We need the tyre for the two driven wheels of a robotic mower that climbs wet grass slopes of 17°.

The axle is 95 mm above the lawn, and the wheel arch is 102 mm above the axle. The rim is 23.5 mm wide. Its bed is 156 mm in diameter and 18.5 mm wide, between two flanges that rise to 162 mm.

Six straight ribs cross the bed, each 3 mm wide and about 2 mm high. They lie parallel to each other: three on either side of the wheel, at the height of the axle and 36 mm above and below it.

One wheel may carry the whole 93 N, and its torque peaks at 5 N m. The tyre must not creep round the rim or come off in a turn. It stands outdoors all year. Quantity: 40,000 a year.

Years of sun and ozone decide the material: EPDM, compression moulded in a mould that parts at the middle of the tread.

The bore is moulded 1.8 mm smaller in radius than the bed. Stretched on, the rubber is under about 2.4% strain, which holds it down between the flanges. Its lips flare 1 mm clear of the flanges as moulded, and about 2.7 mm once stretched, so that they are not pinched.

Stretch alone could creep, so the bore has six grooves for the rim's ribs. The four outer grooves are moulded 36 × 76.2 / 78 = 35.2 mm from the middle ones, so that an even stretch brings them to the ribs. If they were moulded at 36 mm, just as the ribs lie, the rubber between them would not be stretched at all, and the rest by 3.5%. The peak torque is 5 / 0.078 = 64 N at the bed, about 11 N a rib, or 0.3 MPa on the rubber.

For grip, 30 cross lugs, each 6 mm wide, stand 4 mm above the tread. The stretch moves the tread out by about 1.8 × 76.2 / 91 = 1.5 mm, so tread and lugs are moulded at radii of 89.5 and 93.5 mm. On the rim the lugs then reach 95 mm, and 7 mm are left under the arch for grass that sticks. Lugs moulded at 95 mm would reach 96.5 mm: the axle would stand 1.5 mm too high, with only 5.5 mm under the arch. The lugs slope down to both shoulders, from a crown 8 mm wide.

The model, in CadQuery, shows the tyre as moulded:

```python
"""Tyre. It lies flat: z runs along the axle, as do the rim's ribs, and y is the height above the axle."""

import math
import cadquery as cq

SIDES = (-1, 1)
WALL_R = 1.5
WHEEL_R = 95
WHEEL_W = 24
RIM_R = 78
TREAD_R = 91
LUGS = 30
WHEEL_POSE = 22
TYRE_STRETCH = 1.8
TREAD_STRETCH = 1.5  # what this adds to the radius of tread and lugs
CROWN_W, SHOULDER_R = 8, 84  # the tread's crown
RIM_EDGE = 0.5
RIM_FLANGE_R = 81
RIM_FLANGE_T = 2.5
RIM_KEYS = (-36, 0, 36)
TYRE_FLARE = 1


def bar(a, b, y, width, z0, z1):
    """A rib along x from a to b, with round ends."""
    return (
        cq.Workplane("XY", origin=((a + b) / 2, y, z0))
        .rect(abs(b - a) + width, width)
        .extrude(z1 - z0)
        .edges("|Z")
        .fillet(0.45 * width)
    )


def rim_keys(inward=1, scale=1):
    """Ribs across the rim that drive the tyre; they lie parallel, for the two slides of the rim's mould. The scale sets them closer together, for a tyre not yet stretched."""
    def reach(r, y):
        return math.sqrt(r * r - y * y)

    return [
        bar(s * reach(RIM_R - inward, y), s * reach(RIM_R + 0.5, y), y, 3, 1, WHEEL_W - 1)
        for y in [scale * k for k in RIM_KEYS]
        for s in SIDES
    ]


def rim_bed(r):
    """From flange to flange, as radius and z."""
    near, far = RIM_EDGE + RIM_FLANGE_T, WHEEL_W - RIM_FLANGE_T
    return [(RIM_FLANGE_R, near - 0.5), (RIM_R, near), (r, near), (r, far), (RIM_R, far), (RIM_FLANGE_R, far + 0.5)]


def make_tyre():
    """Drawn as moulded, before the rim's bed stretches it; its lips flare clear of the flanges."""
    tread, top = TREAD_R - TREAD_STRETCH, WHEEL_R - TREAD_STRETCH
    near, far, lip = (WHEEL_W - CROWN_W) / 2, (WHEEL_W + CROWN_W) / 2, RIM_FLANGE_R + TYRE_FLARE
    points = [
        (lip, 0),
        (SHOULDER_R, 0),
        (tread, near - 1),
        (tread, far + 1),
        (SHOULDER_R, WHEEL_W),
        (lip, WHEEL_W),
        *rim_bed(RIM_R - TYRE_STRETCH)[::-1],
        (lip, 0),
    ]
    section = cq.Sketch().polygon(points).vertices("<X").fillet(WALL_R)
    tyre = cq.Workplane("XZ").placeSketch(section).revolve(360, (0, 0, 0), (0, 1, 0))

    lug = (
        cq.Workplane("XZ")
        .polyline([
            (SHOULDER_R - 1, 1),
            (SHOULDER_R + 2.5, 1),
            (top - 0.05, near),
            (top - 0.05, far),
            (SHOULDER_R + 2.5, WHEEL_W - 1),
            (SHOULDER_R - 1, WHEEL_W - 1),
        ])
        .close()
        .extrude(3, both=True)
        .val()
    )
    lugs = (
        cq.Workplane("XY")
        .polarArray(0, WHEEL_POSE % (360 / LUGS), 360, LUGS)
        .eachpoint(lambda loc: lug.moved(loc))
    )
    tyre = tyre.union(lugs)

    for key in rim_keys(4, 1 - TYRE_STRETCH / RIM_R):
        tyre = tyre.cut(key)
    return tyre


result = make_tyre()
```
